The compartment ahead of a robot's cargo bed needs its front and corners closed. Zero is the centre of the bed's front edge, at the underside of its aluminium floor; the bed is 330 mm wide either side.

The floor runs on to 50 ahead, 280 either side. A deck closes the top, underside at 200. The nose's mounting frame, 420 wide, stands against the front face, 52 ahead. Two M4 screws come through it at 140 either side, 62 up, reachable only from the front. Sensor leads pass at 184 either side, 115 up, in grommets for 16 mm holes.

An M20 ultrasonic probe sits at each corner, 26 ahead, 311 out and 100 up. It looks 54 degrees off straight ahead. Lamp plates, 6 thick with tops at 202, lie over the corners from 254 outward. A hand may pull a lamp with 100 N. Rain; 50 robots a year.

The probes' direction sets the shape. A face square to 54 degrees, running from the bed's corner at 330 through the probe's centre, meets the front plane at 292 out. So the bow is a single strip of 2 mm 5052 with two bends of 54 degrees: a front 584 wide and two slanting corners. Being aluminium, it welds to floor and deck.

It is 200 high and fills the space from the floor's underside to the deck. At the top corners it is cut down by 4 mm from 254 outward. The 6 mm lamp plates lie in these seats with their tops level with the deck's, and are welded there, so a pull on a lamp goes into the upright sheet.

The laser cuts 20.3 mm probe holes, 16 mm lead holes and two 5.4 mm holes for pressed-in M4 nuts, since nobody can hold a loose nut behind.

The part in build123d (millimetres):

```python
"""Bow. x runs rearward, y to the right and z up; the brief's zero lies at x = -545, y = 0, z = 450."""

from build123d import *

BED_Z, RIM_TOP = 450, 652
T, BEND_R = 2, 2  # every body panel: thickness and inside radius
BED_Y = 330
BED_FRONT = -545
BOW_X, BOW_Y = -597, 292
PROBE_Z = 550
PROBE_HOLE = 20.3
WINDOW_Z = 512
WINDOW_BOLT_Y = 140
LEAD_HOLE = 16
CHIN_HOLE_Y = 184
LUG_T = 6
LUG_Y = 254
CLINCH = {4: (5.4, 7.9, 2), 5: (6.4, 8.7, 2), 6: (8.7, 11, 4)}  # hole, body, height
UP = Vector(0, 0, 1)
DOWN = Vector(0, 0, -1)
FORE = Vector(-1, 0, 0)
RIGHT = Vector(0, 1, 0)
SIDES = (-1, 1)
HANGING = (Align.CENTER, Align.CENTER, Align.MAX)


def facing(point, way, across=None):
    """A place at point whose z axis points along way."""
    return Plane(Vector(point), x_dir=across, z_dir=way).location


def outline(plane, corners):
    """A polygon on plane. A third number at a corner is its radius or, if negative, its chamfer."""
    with BuildSketch(plane) as sketch:
        with BuildLine():
            Polyline([c[:2] for c in corners], close=True)
        make_face()
        for u, v, size in (c for c in corners if len(c) > 2):
            corner = sketch.vertices().sort_by_distance((u, v, 0))[0]
            if size > 0:
                fillet(corner, size)
            else:
                chamfer(corner, -size)
    return sketch.sketch


def strip(plane, line, t=T, r=BEND_R):
    """The section of a folded sheet: its metal lies on the left of line."""
    points = [Vector(p) for p in line]
    ways = [(b - a).normalized() for a, b in zip(points, points[1:])]
    near, far = [], []
    for point, a, b in zip(points, [ways[0], *ways], [*ways, ways[-1]]):
        other = point + UP.cross(a + b) * (t / (1 + a.dot(b)))
        turn = a.cross(b).Z
        radii = ((), ()) if abs(turn) < 1e-9 else ((r + t,), (r,)) if turn > 0 else ((r,), (r + t,))
        near.append((point.X, point.Y, *radii[0]))
        far.append((other.X, other.Y, *radii[1]))
    return outline(plane, near + far[::-1])


def drill(places, d, depth=3 * T):
    """Holes from each place down its z axis."""
    with Locations(*places):
        Cylinder(d / 2, depth, align=HANGING, mode=Mode.SUBTRACT)


def block(xs, ys, zs, mode=Mode.ADD):
    """A box between pairs of coordinates."""
    with Locations(tuple(sum(pair) / 2 for pair in (xs, ys, zs))):
        Box(*(abs(b - a) for a, b in (xs, ys, zs)), mode=mode)


def on_front(points, x, way=FORE):
    return [facing((x, y, z), way, RIGHT) for y, z in points]


WINDOW_SCREWS = on_front([(s * WINDOW_BOLT_Y, WINDOW_Z) for s in SIDES], BOW_X - 2 * T)
CORNER_PROBES = [facing(((BED_FRONT + BOW_X) / 2, s * (BED_Y + BOW_Y) / 2, PROBE_Z), (BOW_Y - BED_Y, s * (BED_FRONT - BOW_X), 0), DOWN) for s in SIDES]
BOW_HOLES = on_front([(s * CHIN_HOLE_Y, PROBE_Z + 15) for s in SIDES], BOW_X - T)

with BuildPart() as part:
    extrude(strip(Plane.XY.offset(BED_Z), [(BED_FRONT, BED_Y), (BOW_X, BOW_Y), (BOW_X, -BOW_Y), (BED_FRONT, -BED_Y)]), RIM_TOP - T - BED_Z)
    for s in SIDES:  # the seats of the lamp lugs
        block((BOW_X, BED_FRONT + T), (s * LUG_Y, s * BED_Y), (RIM_TOP - LUG_T, RIM_TOP), Mode.SUBTRACT)
    drill(CORNER_PROBES, PROBE_HOLE)
    drill(BOW_HOLES, LEAD_HOLE)
    drill(WINDOW_SCREWS, CLINCH[4][0], 4 * T)

result = part.part
```
